The stem of a hand tiller, with which a walking driver steers a glass lifter. It pivots at the foot and carries a bought control head on top. Sizes are from the pivot's axis.

- Pivot: a sleeve of 25 mm outside, across the stem, between two lugs 54 apart. A 2 mm friction washer lies on each side.
- Swing: from upright to 60° down. Round stops of 16 mm meet the stem's front and back faces; upright, the front one's centre is 48 ahead and 45 up.
- Below: a flat arm, 60 under the pivot.
- Head: its spigot is 71 × 41 and 55 long. Two M8 screws enter it from the sides, 30 below its rim. The grips are 140 above that rim, and must be 550 above the pivot.
- Push on the grips: 360 N sideways.
- 150 a year.

Rectangular tube 80 × 50 × 4 answers most of this list as it comes from the mill. Its 72 × 42 inside takes the spigot with 1 mm to spare, once the tube's weld bead is ground off inside over the top 60 mm. Its 50 mm fills the lugs with the two washers. Its 80 mm brings the front face to 40, where the stop's surface is.

So the stem is sawn S235 tube with two cross holes and no bends: 25.4 mm for the sleeve and 9 mm for the head's screws. A hole of 25 mm would be no wider than the sleeve and leave it no play. With 0.4 mm more, the sleeve slides through both walls.

The rim must be 550 − 140 = 410 mm above the pivot. Below the pivot I leave 30 mm of tube. Its corners then swing on a radius of √(40² + 30²) = 50 mm and clear the arm by 10.

The sideways push gives 360 × 0.55 = 198 N m. At the pivot, where the hole weakens both wide walls, that is about 19 MPa. The tube is chosen for its fit and is far stronger than it needs to be.

CAD program (build123d, mm):

```python
"""Tiller stem: z = 0 is the tube's foot, 30 below the pivot's axis, and z points up to the head."""

import math
from build123d import *

LOW = (Align.CENTER, Align.CENTER, Align.MIN)
SLEEVE = (25, 16.5)
WELD_PLAY = 0.4  # lets the sleeve slide through both walls
CLEAR = {3: 3.4, 4: 4.5, 5: 5.5, 6: 6.6, 8: 9, 10: 11, 12: 13.5, 16: 17.5, 20: 22}
TILLER_W = 80
TILLER_D = 50
TILLER_TAIL = 30
TILLER_LONG = 410


def round_bar(d, start, end, mode=Mode.ADD):
    with Locations(at(start, Vector(end) - Vector(start))):
        Cylinder(d / 2, math.dist(start, end), align=LOW, mode=mode)


def at(point, z=(0, 0, 1), x=None):
    return Plane(point, x_dir=x, z_dir=z).location


def box_section(w, h, wall):
    RectangleRounded(w, h, 2 * wall)
    RectangleRounded(w - 2 * wall, h - 2 * wall, wall, mode=Mode.SUBTRACT)


w = TILLER_W
h = TILLER_D
wall = 4
length = TILLER_TAIL + TILLER_LONG
across = ()
upright = [(SLEEVE[0] + WELD_PLAY, TILLER_TAIL), (CLEAR[8], TILLER_TAIL + TILLER_LONG - 30)]

with BuildPart() as tube:
    with BuildSketch():
        box_section(w, h, wall)
    extrude(amount=length)
    for d, z in across:
        round_bar(d, (-w, 0, z), (w, 0, z), Mode.SUBTRACT)
    for d, z in upright:
        round_bar(d, (0, -h, z), (0, h, z), Mode.SUBTRACT)

result = tube.part
```
